- Clamps the inner rings of a ball screw's thrust bearings through a spacer, and must not work loose at 3,000 rpm with frequent reversals.
- Shaft thread: M12 × 1.
- Datum: the spacer's rear face, 16 mm across.
- Round it, a fixed ring of 23 mm bore reaches back 2.5 mm from the datum, and the bearing housing ends at 3 mm. Beyond that there is a 26 mm hole, in a part fitted later.
- A pulley's bush begins 9 mm behind the datum.
- Axial load: 2,375 N at peak, up to 6.1 kN in a crash.
- Needed: 300 a year. Fitters have ordinary open spanners and hex keys.

Room decides the outline: 22 mm across leaves 0.5 mm inside the fixed ring, and 8 mm of length leaves 1 mm before the bush.

A spanner can reach only what stands behind the bearing housing. The two flats, 19 mm across, therefore take up just the last 4 mm, and the front stays round.

Reversing loads could loosen a plain nut. Two M3 set screws with brass tips, 90° apart and 5 mm from the bearing face, press on the shaft's thread without bruising it. They too lie behind the housing, so a hex key reaches them.

The nut is turned from C45. Thread and bearing face are cut in one chucking, because a face out of square would bend the screw's journal. Milling the flats, drilling and blackening follow. Over 8 mm of thread, 6.1 kN shears at roughly 45 MPa.

The part in CadQuery (millimetres):

```python
"""Locknut."""

import cadquery as cq

LEAD_IN = 0.5
THRUST_BORE = 12
LOCKNUT_D = 22
LOCKNUT_L = 8
LOCKNUT_FLATS = 19
FLATS_H = 4
LOCK_SCREW_AT, LOCK_ANGLES = 5, (-45, -135)

nut = cq.Workplane("XY").circle(LOCKNUT_D / 2).extrude(LOCKNUT_L).faces("<Z").edges().chamfer(LEAD_IN)

flats = (  # spanner flats
    cq.Workplane("XY", origin=(0, 0, LOCKNUT_L - FLATS_H))
    .rarray(LOCKNUT_FLATS + LOCKNUT_D, 1, 2, 1)
    .rect(LOCKNUT_D, LOCKNUT_D)
    .extrude(FLATS_H)
)
nut = nut.cut(flats).faces(">Z").workplane(origin=(0, 0, LOCKNUT_L)).hole(THRUST_BORE)

lock_hole = cq.Workplane("YZ", origin=(2, 0, LOCK_SCREW_AT)).circle(3 / 2).extrude(LOCKNUT_D / 2 - 2)
for angle in LOCK_ANGLES:
    nut = nut.cut(lock_hole.rotate((0, 0, 0), (0, 0, 1), angle))

result = nut
```
